A surge cartridge plugs into two sprung clips, with one of these contacts for each. Heights run from the bay's floor, sideways positions from the clip's centre.

- Clip: 8 mm wide, two leaves pressing 20 N each at -5.0 mm (friction 0.3); its bottom is at -10.2 mm.
- Bay slot: 8.6 x 1.4 mm.
- Carrier: a 1.2 mm slot through a floor whose top is at 4.5 mm. A wall stands from 0 to 1.2 mm sideways. An opening through it leads to a gallery, 4.5 to 6.0 mm high, that runs to -7.7 mm.
- The part is loaded from the plus side, where a shell then closes at 7.8 mm.
- Inner conductor: a strip 9 mm wide, soldered flat at 24.0 mm height, ending 6.2 mm sideways. It lies on opposite faces at the two clips.
- Plugging mustn't load that solder.
- Surge: 50 kA (8/20), 35,000 A²s.
- 800,000 a year.

Every feature here can lie in one plane, so the blade is a flat blank of 1 mm copper ETP, cut in one stroke and tinned. Being flat, it takes the conductor on either face, and one shape serves both clips.

- **Contact.** It is 8 mm wide, with 1 mm chamfers to find the slot. The tip runs 4.0 mm past the clip's grip and stops 1.2 mm above its bottom.
- **Toe.** A 1.3 mm high toe reaches through the wall into the gallery. It takes the 2 x 0.3 x 20 = 12 N of friction both ways, so the solder doesn't.
- **Spur.** It reaches 7.65 mm sideways, where the closed shell keeps the blade from backing out.
- **Stem.** It is 5 mm wide and runs up the full 9 mm of the conductor.
- **Neck.** The narrowest copper, 3.1 mm, lies between the toe's inner corner and the contact's edge. A surge warms it by 35,000 x 0.0000172 / (3.1² x 0.00345) = 18 K, which is harmless.

The part in build123d (millimetres):

```python
"""Plug blade. Its toe lies in the carrier's gallery and takes the force of plugging both ways; the shell bears on its spur and keeps it in.
The bay's floor is at z = 18.5."""

from build123d import *

FIT = 0.1
PLAY = 0.2
COLLAR_TOP = 21.7
CONTACT_W = 8
WEB = 1.2
GALLERY = (20, 24.5)
END_WALL = 1.1
ARCH_Z = (COLLAR_TOP + PLAY, COLLAR_TOP + PLAY + END_WALL)
BLADE_T = 1
BLADE_TIP = 9.5
BLADE_TOE = -6
STEM_W = 5
SPUR_X = 7.65
SPUR_Z = (28, 32)
TAB_Z = 42.5
STRIP_W = 9
TOE_Z, BLADE_TOP = (ARCH_Z[1] + FIT, GALLERY[1] - FIT), TAB_Z + STRIP_W / 2
BLADE = [(1 - CONTACT_W / 2, BLADE_TIP), (CONTACT_W / 2 - 1, BLADE_TIP), (CONTACT_W / 2, BLADE_TIP + 1), (CONTACT_W / 2, TOE_Z[0]),
         (SPUR_X, SPUR_Z[0]), (SPUR_X, SPUR_Z[1]), (WEB + STEM_W, SPUR_Z[1] + 2), (WEB + STEM_W, BLADE_TOP), (WEB, BLADE_TOP), (WEB, TOE_Z[1]),
         (BLADE_TOE, TOE_Z[1]), (BLADE_TOE, TOE_Z[0]), (-CONTACT_W / 2, TOE_Z[0]), (-CONTACT_W / 2, BLADE_TIP + 1)]


def outline(points, mode=Mode.ADD):
    """A polygon in the current sketch."""
    area = sum(a[0] * b[1] - a[1] * b[0] for a, b in zip(points, points[1:] + points[:1]))
    Polygon(*(points if area > 0 else points[::-1]), align=None, mode=mode)


with BuildPart() as blade:
    with BuildSketch(Plane.XZ):
        outline(BLADE)
    extrude(amount=BLADE_T / 2, both=True)

result = blade.part
```
